Two rings on one axis must turn at slightly different speeds, so that a cam on the upper one slowly works the lower one up and down. This pinion drives both. Heights are in mm above the toy's floor.

- Ring axis: 27.2 mm from the pinion's, parallel.
- Lower ring: 56 teeth, from 15 to 17.9, and it moves down 5 while turning.
- Upper ring: 55 teeth, from 21.1 to 23.1. It may drop if a child pulls the lower ring, and must stay in mesh.
- Teeth are module 0.8, 20°.
- A knurled 2 mm steel shaft drives the pinion from above; its end is at 17.4.
- Below, a blind 4.6 mm bearing hole runs from 7 to 10.
- The gearbox's underside is at 23.7.
- Stall torque is 55 mN m, through either ring.
- Yearly need: 200,000.

At 27.2 mm and module 0.8 each pair must add up to 68 teeth, so the rows have 12 and 13.

The lower row runs from 11 to 19 mm, long enough to follow the ring. At full stroke 1.9 mm of the ring is still engaged. The stall load of 55 / 4.8 = 11.5 N then bends a tooth with about 36 MPa, which acetal carries.

A flange of 12.4 mm, 1.2 thick, parts the rows. It reaches about 2 mm over the rings' teeth. A falling upper ring lands on it after 0.9 mm, still in mesh, and neither ring can wander into the other's row.

The shaft presses 6 mm deep into a 1.92 mm bore and bottoms on a 1.3 mm web, which sets the height. Below the web the core is hollow, and a 4.4 mm stub runs in the bearing hole. The part is moulded, and its tool parts under the flange.

The part in CadQuery (millimetres):

```python
"""Spin pinion, upright. Its z = 0 is the underside of the lower row, 11 mm above the toy's floor."""

import math
import cadquery as cq


def polar(centre, distance, angle):
    return centre[0] + distance * math.cos(math.radians(angle)), centre[1] + distance * math.sin(math.radians(angle))


THIN = 1.3  # inner mouldings
DRAFT = 1
FINE = 0.6  # draft in bores and on guides
GATE_WELL, GATE_DEEP = 2.2, 0.4  # a dimple that keeps a gate's stub under a running face
COARSE_M = 0.8
FOOT_PINION = 12
CAM_PINION = 13
SHAFT_D = 2
SHAFT_LEAD = 0.3
KNURL_FIT = 0.08
PRESS_BORE = SHAFT_D - KNURL_FIT
SPIN_SHAFT_Z = 17.4
SPIN_PINION_Z = 11
SPIN_PINION_STEP = 19
SPIN_PINION_TOP = 23.4
STUB_D = 4.4
STUB_LONG = 3.7
ROW_FLANGE_D, ROW_FLANGE = 12.4, 1.2  # between the spin pinion's two rows of teeth


def slope(angle):
    return math.tan(math.radians(angle))


def turned(profile, at=(0, 0)):
    """Revolves the (radius, z) profile about the upright through at."""
    return cq.Workplane("XZ").polyline(profile).close().revolve(360, (0, 0, 0), (0, 1, 0)).translate((*at, 0))


def pin(at, d, start, end, draft=DRAFT):
    """A round feature, d across at start and narrowing toward end."""
    narrow = d / 2 - abs(end - start) * slope(draft)
    return turned([(0, start), (d / 2, start), (narrow, end), (0, end)], at)


def toothed(module, count, start, end, thinner=0.1):
    """An involute gear, 20 degrees, with a tooth on +x; the flanks run out to the tip."""
    pitch = module * count / 2
    base, root, tip = pitch * math.cos(math.radians(20)), pitch - 1.25 * module, pitch + module

    def roll(r):
        turn = math.acos(min(base / r, 1))
        return math.degrees(math.tan(turn) - turn)

    def half(r):
        return math.degrees((math.pi * module - 2 * thinner) / (4 * pitch)) + roll(pitch) - roll(r)

    low = max(base, root)
    flank = 0.55 * low + 0.45 * tip
    outline = cq.Workplane("XY", origin=(0, 0, start))
    for k in range(count):
        middle = k * 360 / count

        def point(r, side):
            return polar((0, 0), r, middle + side * half(r))

        outline = outline.lineTo(*point(root, -1)) if k else outline.moveTo(*point(root, -1))
        outline = (
            outline.lineTo(*point(low, -1))
            .threePointArc(point(flank, -1), point(tip, -1))
            .threePointArc(point(tip, 0), point(tip, 1))
            .threePointArc(point(flank, 1), point(low, 1))
            .lineTo(*point(root, 1))
        )
    return outline.close().extrude(end - start)


SPIN_GATE = (2.9, 0)

step, top, floor = (z - SPIN_PINION_Z for z in (SPIN_PINION_STEP, SPIN_PINION_TOP, SPIN_SHAFT_Z))

# the stub that runs in the bearing hole
stub = turned([(0, 0), (STUB_D / 2, 0), (STUB_D / 2, 0.5 - STUB_LONG), (STUB_D / 2 - 0.4, -STUB_LONG), (0, -STUB_LONG)])

# the shaft bottoms on a web
bore = turned([
    (0, top),
    (PRESS_BORE / 2 + SHAFT_LEAD, top),
    (PRESS_BORE / 2, top - SHAFT_LEAD),
    (PRESS_BORE / 2, floor),
    (0, floor),
])

result = (
    toothed(COARSE_M, FOOT_PINION, 0, step)
    .union(pin((0, 0), ROW_FLANGE_D, step, step + ROW_FLANGE))  # keeps each ring in its own row, also when the lower one is pulled down
    .union(toothed(COARSE_M, CAM_PINION, step + ROW_FLANGE, top))
    .union(stub)
    .cut(bore)
    .cut(pin((0, 0), 2, -STUB_LONG, floor - THIN, FINE))
    .cut(pin(SPIN_GATE, GATE_WELL, top, top - GATE_DEEP, 15))
)
```
